At the rear of a spring cylinder sits a 12.7 mm steel end plate, 372 mm across. It has a 100 mm hole in its middle, through which a jack holds the springs during assembly. Afterwards this hole has to be shut against dust and fingers, and opened again for service.

From the plate's outer face: four M6 threads go through it on a 140 mm circle. The piston's screw, with a 30 mm head, stands 4.3 mm out through the hole when the springs are at rest; otherwise it moves inward. Eight screw heads on a 346 mm circle limit the room outside. The springs don't bear on the cover. We need 1,500 a year, for dusty halls.

Nothing presses on this cover, so it only has to span the hole and clear the screw. It is turned from aluminium bar and drilled, with no tool to pay for at 1,500 a year.

Its hollow is 12 mm deep, which leaves 7.7 mm over the screw's head at rest. At the mouth it measures 104 mm, just wider than the plate's hole, so the rim stands wholly on steel.

The flange is 156 mm across and 6 mm thick. Four M6 screws on the 140 mm circle have 8 mm of metal outside their centres, and the raised middle starts 3 mm inside their heads. An M6x16 screw then reaches 10 mm into the 12.7 mm plate. The top is 5 mm thick, against knocks. Taking out four screws opens the way for the jack again.

The part in OpenSCAD (millimetres):

```openscad
// End cap.

$fn = 240;

eps = 0.01;
CLEAR_6 = 6.6;  // clearance hole for M6

rim_r = 78;
rim_h = 6;
boss_r = 56;
height = 17;
round_r = 3;

// Direction square to the boss's sloping side, from (62, 6) to (56, 17)
side_angle = atan2(62 - boss_r, height - rim_h);
round_x = boss_r - round_r * tan((90 - side_angle) / 2);
round_steps = 16;

function polar(r, angle, about = [0, 0]) = about + r * [cos(angle), sin(angle)];

function ring(d, count, start = 0) =
    [for (k = [0 : count - 1]) polar(d / 2, start + 360 * k / count)];

END_CAP_SPOTS = ring(140, 4, 45);

// Half section (r, z)
END_CAP = concat(
    [
        [0, 12], [48, 12], [52, 0],
        [rim_r - 0.5, 0], [rim_r, 0.5],
        [rim_r, rim_h - 1], [rim_r - 1, rim_h],
        [62, rim_h]
    ],
    [for (k = [0 : round_steps])
        polar(round_r, side_angle + (90 - side_angle) * k / round_steps,
              [round_x, height - round_r])],
    [[0, height]]
);

module end_cap_holes() {
    for (spot = END_CAP_SPOTS)
        translate([spot[0], spot[1], -eps])
            cylinder(d = CLEAR_6, h = rim_h + 2 * eps);
}

difference() {
    rotate_extrude() polygon(END_CAP);
    end_cap_holes();
}
```
